Please design the wall between motor and gearbox. Datum: the gearbox's front face, z = 0, on the motor axis; the plate lies at negative z. Sizes in mm.

- **Motor:** face at z = -23.8, boss 10 x 2.2, M2.5 threads 3 deep at ±(6.47, 4.70). Its 5.04 pinion is already on and must pass through.
- **Gear case:** rim 30 across at z = -21.5, bored 28.4 x 2.2. M2 x 20 screws at ±(11.04, 5.87) seat at z = -2.3. Their columns end at z = -18, with a 3.6 recess below.
- **Gear pins:** 2.01 x 22, at (6.74, -1.89) and (1.17, -6.90), up to 75 N each at this end; far ends at z = -1.8.
- **First wheel:** 10.56 across on the first pin, underside z = -19.8; its thrust end is at z = -20.
- **Output shaft's rear bush:** 2 x 4 x 4 at (0, 5.5), front end z = -16.7, up to 91 N. It also passes on the endwise push when a drive wheel is put on the shaft.

Quantity: 4,000 a year.

Everything here depends on position, so a zinc die casting gives the bosses and posts, and machining gives the fits. Spigot, bush seat and pin holes are cut together. The spigot is 28.37 mm, 0.03 under the case's bore.

The pinion hole is 5.4 mm, so the motor goes in and out with its pinion on. It cuts into the bush boss and leaves 0.8 mm of wall beside the seat, or 0.5 at the lead-in. A 10.05 mm pilot takes the motor's boss.

The first wheel sweeps over one motor screw, so both heads are countersunk flush with the deck, 0.8 mm below the wheel. The pin holes are 2.00 mm for a press fit and run through to the motor pad. There the motor's face shuts the pins in.

Two tapped posts rise to z = -18.2 and give the M2 screws about 4.1 mm of thread. They stop 0.2 mm short of the case's columns. Posts up to z = -18 would give 4.3 mm of thread but leave no gap, so one cast slightly high would hold the case off its rim and let it tilt. The weak place is the bush seat's floor, 0.6 mm thick over the pilot. I accept that, since a deeper plate would lengthen the gearbox.

CAD program (CadQuery, mm):

```python
"""Gear plate."""

import math
import cadquery as cq

CASE_D, GEARBOX_L, CASE_EDGE_R = 30, 23, 0.3
PLATE_FLANGE_T = 1.5
CASE_L = GEARBOX_L - PLATE_FLANGE_T
CASE_FILLET = 0.4
SHAFT_OFFSET = 5.5
OUTPUT = (0, SHAFT_OFFSET)
HOLE_CIRCLE = 25
REGISTER_D = 28.4
CASE_SCREW_ANGLES = (28, 208)
CASE_SCREW_D = 2
COLUMN_Z = -18
MOTOR_PAD_D, MOTOR_PAD_T = 21, 0.8
MOTOR_Z = -GEARBOX_L - MOTOR_PAD_T
SPIGOT_D, SPIGOT_BORE, SPIGOT_H = REGISTER_D - 0.03, 25.6, 2  # it centres the case, and the pins clock it
DECK_Z = -CASE_L + 0.9
PAD_Z, BUSH_PAD_Z = -20.1, -16.7  # tops of the bosses for the pins and for the bush
POST_D, POST_DRAFT, POST_GAP = 3.4, 1, 0.2  # tapped posts, short of the case's columns so that the case sits on its rim
PIN_BOSS_D, BUSH_BOSS_D, BOSS_TAPER = 4.6, 6.8, 2
PILOT_D, PILOT_DEPTH = 10.05, 2.5  # for the boss of a size 385 motor
PINION_HOLE = 5.4  # the motor goes in and comes out with its pinion on
MOTOR_SCREW_CIRCLE, MOTOR_SCREW_ANGLES = 16, (36, 216)  # size 385 motor face
MOTOR_SCREW_HOLE = 2.7
MOTOR_SCREW_HEAD = 5.6
MOTOR_PINION = (0.4, 10, 0.3)
FIRST_WHEEL = (0.4, 25, -0.3)
PINION = (0.5, 10, 0.3)
MIDDLE_WHEEL = (0.5, 20, -0.3)
OUTPUT_GEAR = (0.5, 30, -0.3)
LEAD_IN = 0.3
PIN_HOLE = 2
REAR_BUSH = (2, 4, 4)


def polar(radius, angle):
    return (radius * math.cos(math.radians(angle)), radius * math.sin(math.radians(angle)))


def on_circle(diameter, angles):
    return [polar(diameter / 2, angle) for angle in angles]


def slope(height, angle):
    return height * math.tan(math.radians(angle))


def bearing(start, end):
    return math.degrees(math.atan2(end[1] - start[1], end[0] - start[0]))


def centre_distance(pinion, wheel):
    return pinion[0] * (pinion[1] + wheel[1]) / 2


def pin_place(radius, neighbour, distance):
    """The point at this radius from the rotor that lies at a distance from its neighbour, clockwise of it."""
    other = math.hypot(*neighbour)
    between = math.degrees(math.acos((radius**2 + other**2 - distance**2) / (2 * radius * other)))
    return polar(radius, bearing((0, 0), neighbour) - between)


PIN_RADIUS = centre_distance(MOTOR_PINION, FIRST_WHEEL)
PIN_A = pin_place(PIN_RADIUS, OUTPUT, centre_distance(PINION, OUTPUT_GEAR))
PIN_B = pin_place(PIN_RADIUS, PIN_A, centre_distance(PINION, MIDDLE_WHEEL))
CASE_SCREWS = on_circle(HOLE_CIRCLE, CASE_SCREW_ANGLES)
MOTOR_SCREWS = on_circle(MOTOR_SCREW_CIRCLE, MOTOR_SCREW_ANGLES)


def half_section(*corners):
    """A section to revolve about Z, from corners (radius, z) or (radius, z, fillet)."""
    points = [corner[:2] for corner in corners]
    section = cq.Sketch().polygon(points + points[:1])
    for corner in corners:
        if len(corner) == 3:
            nearest = cq.selectors.NearestToPointSelector((*corner[:2], 0))
            section = section.reset().vertices(nearest).fillet(corner[2])
    return section.reset()


def turned(section):
    return cq.Workplane("XZ").placeSketch(section).revolve(360, (0, 0, 0), (0, 1, 0))


def cone(place, z, bottom_r, top_r, height):
    return cq.Workplane(obj=cq.Solid.makeCone(bottom_r, top_r, height, cq.Vector(*place, z)))


def round_boss(place, diameter, wall, face):
    """A drafted boss from the height of a wall to that of its face, blended into the wall."""
    r, height = diameter / 2, face - wall
    foot, root, rim = r + 2 * CASE_FILLET, wall - CASE_FILLET, (r - slope(height, BOSS_TAPER), face)
    section = half_section((0, root), (foot, root), (foot, wall), (r, wall, CASE_FILLET), rim, (0, face))
    return turned(section).translate((*place, 0))


def gear_plate_casting():
    """The plate before any hole."""
    flange, spigot, inside, pad, top = CASE_D / 2, SPIGOT_D / 2, SPIGOT_BORE / 2, MOTOR_PAD_D / 2, SPIGOT_H - CASE_L
    plate = turned(half_section(
        (0, MOTOR_Z), (pad, MOTOR_Z), (pad + 0.2, -GEARBOX_L), (flange - slope(PLATE_FLANGE_T, BOSS_TAPER), -GEARBOX_L, CASE_EDGE_R),
        (flange, -CASE_L), (spigot, -CASE_L), (spigot, top - LEAD_IN), (spigot - LEAD_IN, top),
        (inside + slope(top - DECK_Z, 2 * BOSS_TAPER), top), (inside, DECK_Z, CASE_FILLET), (0, DECK_Z)))
    # the plate's two posts
    r, height = POST_D / 2, COLUMN_Z - POST_GAP + CASE_L
    for place in CASE_SCREWS:
        plate = plate.union(cone(place, -CASE_L, r, r - slope(height, POST_DRAFT), height))
    for place, diameter, face in ((PIN_A, PIN_BOSS_D, PAD_Z), (PIN_B, PIN_BOSS_D, PAD_Z), (OUTPUT, BUSH_BOSS_D, BUSH_PAD_Z)):
        plate = plate.union(round_boss(place, diameter, DECK_Z, face))
    return plate


holes = (
    cq.Workplane("XY", origin=(0, 0, MOTOR_Z))
    .circle(PINION_HOLE / 2)
    .pushPoints([PIN_A, PIN_B]).circle(PIN_HOLE / 2)
    .pushPoints(MOTOR_SCREWS).circle(MOTOR_SCREW_HOLE / 2)
    .pushPoints(CASE_SCREWS).circle(CASE_SCREW_D / 2)
    .extrude(BUSH_PAD_Z - MOTOR_Z)
)
plate = gear_plate_casting().cut(holes)
for place in MOTOR_SCREWS:
    plate = plate.cut(cone(place, DECK_Z - MOTOR_SCREW_HEAD / 2, 0, MOTOR_SCREW_HEAD / 2, MOTOR_SCREW_HEAD / 2))
# the seat's floor takes the push when a drive wheel is put on the output shaft
plate = plate.cut(cq.Workplane("XY", origin=(*OUTPUT, BUSH_PAD_Z)).circle(REAR_BUSH[1] / 2).extrude(-REAR_BUSH[2]))
plate = plate.cut(cq.Workplane("XY", origin=(0, 0, MOTOR_Z)).circle(PILOT_D / 2).extrude(PILOT_DEPTH))
plate = plate.cut(cone((0, 0), MOTOR_Z, PILOT_D / 2 + LEAD_IN, PILOT_D / 2, LEAD_IN))
for place, diameter, face in ((OUTPUT, REAR_BUSH[1], BUSH_PAD_Z), (PIN_A, PIN_HOLE, PAD_Z), (PIN_B, PIN_HOLE, PAD_Z)):
    plate = plate.cut(cone(place, face - LEAD_IN, diameter / 2, diameter / 2 + LEAD_IN, LEAD_IN))

result = plate
```
